- Table tennis balls (40 mm, 2.7 g) jam into arches above an outlet. This part turns in their midst and keeps them falling.
- Sits on an upright shaft of 8 mm with two flats 6 mm apart. The flats start at height 0 (the datum) and end with the shaft at 18 mm; a threaded M3 hole is in the end.
- Round funnel about the shaft: wall at 58 mm radius, floor at -7 mm or lower.
- Basin above: its round outlet has 52 mm radius at height 18, and from there the floor rises outward at 23 degrees.
- Turns at up to 100 rpm; the drive can give up to 0.9 N m. A wedged ball must be neither crushed nor able to stall the drive; hands may reach in.
- 3,000 a year.

Arches can form at two levels, in the funnel and over the basin's outlet, so I give the hub two fingers. One lies level at 8 mm and reaches 38 mm from the axis. The other leaves at 12 mm on the opposite side and climbs at 45 degrees through the outlet, 52 mm long, so it ends about 37 mm out, at a height of 49 mm.

They must yield, which settles the material: TPU of about 90 Shore A. The level finger is 6.5 mm thick at the axis and 5 mm at the tip. With 30 mm free and a modulus near 40 MPa its stiffness is roughly 0.3 N/mm, so a few newtons bend it past a stuck ball. The drive could push with 0.9 / 0.038 = 24 N.

The 16 mm hub takes the shaft's flats over their full 18 mm and closes with a 3 mm cap for one M3 screw. Both fingers lie in one plane, so the mould parts there, with two side pins for the shaft's seat and the screw hole.

CAD program (CadQuery, mm):

```python
"""Stirrer. Two soft fingers of 90 Shore A, which break the balls' arches and bend away from a ball that is wedged. The brief's height 0, where the shaft's flats start, is z = 228 here."""

import cadquery as cq

CLEAR = {2: 2.4, 3: 3.4, 4: 4.5, 5: 5.5}
JOURNAL_D = 8
STIRRER_Z = (228, 246)
STIRRER_FLATS = 6
STIRRER_HUB_D = 16
STIRRER_CAP = 3
FINGERS, FINGER_D = [(236, 0, 38), (240, 135, 52)], (6.5, 5)  # height, angle and length; they sweep the funnel and the basin's outlet


def finger(z, angle, length):
    """A tapered finger with a rounded tip, from the hub's axis at height z."""
    cone = cq.Solid.makeCone(FINGER_D[0] / 2, FINGER_D[1] / 2, length)
    return (
        cq.Workplane(obj=cone)
        .faces(">Z").edges().fillet(2)
        .rotate((0, 0, 0), (0, 1, 0), 90 - angle)
        .translate((0, 0, z))
    )


low, top = STIRRER_Z
stirrer = (
    cq.Workplane("XY", origin=(0, 0, low))
    .circle(STIRRER_HUB_D / 2)
    .extrude(top + STIRRER_CAP - low)
    .faces("<Z").edges().fillet(1)
    .faces(">Z").edges().fillet(4)
)
for z, angle, length in FINGERS:
    stirrer = stirrer.union(finger(z, angle, length))

journal = (
    cq.Workplane("XY", origin=(0, 0, low))
    .placeSketch(cq.Sketch().circle(JOURNAL_D / 2).rect(10, STIRRER_FLATS, mode="i"))
    .extrude(top - low)
)
screw = cq.Workplane("XY", origin=(0, 0, top)).circle(CLEAR[3] / 2).extrude(STIRRER_CAP)

result = stirrer.cut(journal).cut(screw)
```
